A small battery motor drives a gearbox through a worm on its shaft. Please design the worm. Distances along the shaft are from the motor's front face.

- Shaft: 2 mm, knurled near its end, 9 mm long. A bearing boss around it stands out 1.6 mm.
- Mate: a nylon wheel with 28 straight teeth, module 0.5, 3 mm wide. Its axis crosses at right angles, 9.3 mm along the shaft and 9.75 mm from the shaft's axis.
- One turn of the worm moves the wheel by one tooth, right-handed.
- A gear hub turns beyond the worm's end, so the worm must end within 13 mm of the face.
- Another gear's face passes 4.25 mm below the shaft's axis.
- Speed 10,500 rpm; torque 0.7 mN m running, 3.7 stalled. Greased.
- It must go on to the same depth every time, without a gauge.
- 200,000 a year.

The wheel's pitch radius is 7 mm, so the 9.75 mm centres leave a worm of 5.5 mm pitch diameter, 6.5 over the thread. That clears the gear below by 1 mm. Acetal runs well on the nylon wheel, and moulding gives the thread without cutting.

The thread is 8 mm long and covers the wheel's axis with turns to spare on both sides. The lead is 1.57 mm, so the thread slants by about 5 degrees while the wheel's teeth are straight. I make the groove 0.12 mm wider than nominal so that they don't bind.

The bore is 1.96 mm for a press fit and 7 mm deep, then steps down to 1.2. The shaft's end meets the step, which sets the worm 2 mm from the motor's face, 0.4 clear of its boss. The worm ends at 12.5 mm. A plain collar forms the motor end. The mould halves meet along the axis and a pin draws out of the bore.

The model, in build123d:

```python
"""Worm. Single start, right hand; the groove's middle crosses +x at z = WORM_HUB.

z = 0 is the worm's motor end, WORM_START (2 mm) from the motor's front face; +z points away from the motor.
"""

import math
from build123d import *

DRAFT = 1.0
MOTOR_PRESS = 0.04
MODULE, BACKLASH = 0.5, 0.12
WORM_D, WORM_START, WORM_L, WORM_HUB = 5.5, 2, 10.5, 2.5
MOTOR_SHAFT_D = 2
MOTOR_SHAFT_L = 9
ADD = Mode.ADD
CUT = Mode.SUBTRACT
CENTRE = [(0, 0)]


def lean(height, draft=DRAFT):
    return height * math.tan(math.radians(draft))


def turned(profile, at=CENTRE, mode=ADD):
    """Revolves the corners (r, z) about each upright axis."""
    with Locations(*at):
        add(Solid.revolve(Face(Wire.make_polygon([(r, 0, z) for r, z in profile])), 360, Axis.Z), mode=mode)


def rod(d, z0, z1, at=CENTRE, draft=0, mode=ADD):
    """A round boss or hole of diameter d at z0, which narrows toward z1 by its draft."""
    turned([(0, z0), (d / 2, z0), (d / 2 - lean(abs(z1 - z0), draft), z1), (0, z1)], at, mode)


def bore(d, mouth, end, at=CENTRE, lead=0.3, draft=0):
    """A hole with a lead-in at its mouth; d is its size at half depth."""
    taper = lean(abs(end - mouth) / 2, draft)
    turned([(0, mouth), (d / 2 + taper + lead, mouth), (d / 2 + taper, mouth + math.copysign(lead, end - mouth)), (d / 2 - taper, end), (0, end)], at, CUT)


lead, r = math.pi * MODULE, WORM_D / 2
tip, root = r + MODULE, r - 1.25 * MODULE
half = lambda x: lead / 4 + BACKLASH / 2 + lean(x - r, 20)  # the thread's slant takes up the play of the wheel's straight teeth, so the groove has its own
section = Wire.make_polygon([(x, 0, side * half(x)) for x, side in ((root, -1), (tip + 0.2, -1), (tip + 0.2, 1), (root, 1))])
groove = Solid.sweep(Face(section), Wire([Edge.make_helix(lead, lead, r)]), is_frenet=True)
with BuildPart() as worm:
    turned([(0, WORM_HUB), (tip, WORM_HUB), (tip, WORM_L - 0.8), (root - 0.2, WORM_L), (0, WORM_L)])
    for turn in range(-1, round((WORM_L - WORM_HUB) / lead) + 1):
        add(groove.moved(Location((0, 0, WORM_HUB + turn * lead))), mode=CUT)
    turned([(0, 0), (root, 0), (tip, 0.3), (tip, WORM_HUB - 1.2), (root - 0.1, WORM_HUB - 0.7), (root - 0.1, WORM_HUB + 0.1), (0, WORM_HUB + 0.1)])
    bore(MOTOR_SHAFT_D - MOTOR_PRESS, 0, MOTOR_SHAFT_L - WORM_START)
    rod(1.2, 0, WORM_L, mode=CUT)  # the step in the bore stops the press

result = worm.part
```
